A spraying drone of 28.7 kg stands on two of these, one on each side. Each rests on the ground through a rubber foot at either end and carries two legs.

- Legs: clamped on with 18 mm bores, 36 mm long, centred 75 mm to either side of the middle.
- In each clamp, two 3.85 mm pegs face each other across the bore and reach 2 mm in, to stop sliding and turning. They lie across the drone, 19° off level.
- Feet: rubber caps with a 17.5 mm bore, 41 mm deep. The middle of each tread is about 15 mm in from the tube's end. They must touch the ground about 225 mm from the middle.
- Touchdown at 1 m/s with a full tank: 3.6 J at each foot, with no lasting bend. Assume that nothing else gives.
- Wet fields and fertiliser.
- Keep it light. 2,000 a year.

The clamps and feet ask for an 18 mm round, and low mass asks for a tube. I choose a 1.5 mm wall and 480 mm length, which puts the middle of each tread 225 mm from the centre.

The tube acts as a spring. Absorbing 3.6 J takes about 700 N at each foot. From there to the leg is 150 mm, and between the legs the bending stays the same, so the stress is 700 × 150 / 296 mm³ = 355 MPa. Aluminium 6061-T6 would stay bent; 7075-T6 yields at around 500 MPa.

A straight tube needs only sawing and two 4 mm cross holes at the legs, for the clamps' pegs. The holes run across the tube, near the middle of its depth, where landing loads stress it least. Anodising protects it from fertiliser.

The model, in FreeCAD:

```python
"""Skid. z runs along the tube from one end, so its middle is at z = 240; the cross holes run along x."""

import FreeCAD as App
import Part
from FreeCAD import Vector

SKID_D = 18
SKID_WALL = 1.5
SKID_L = 480
LEG_Y = 75
PEG_D = 4
WEST = Vector(-1, 0, 0)


def ring(d, bore, start, end):
    outer = Part.makeCylinder(d / 2, end - start, Vector(0, 0, start))
    inner = Part.makeCylinder(bore / 2, end - start + 2, Vector(0, 0, start - 1))
    return outer.cut(inner)


def cross_hole(tube, z, d=PEG_D):
    """A hole through both walls of a tube along z."""
    return Part.makeCylinder(d / 2, tube + 2, Vector(tube / 2 + 1, 0, z), WEST)


SKID_HOLES = [cross_hole(SKID_D, SKID_L / 2 + end * LEG_Y) for end in (-1, 1)]

result = ring(SKID_D, SKID_D - 2 * SKID_WALL, 0, SKID_L)
for hole in SKID_HOLES:
    result = result.cut(hole)

Part.show(result)
```
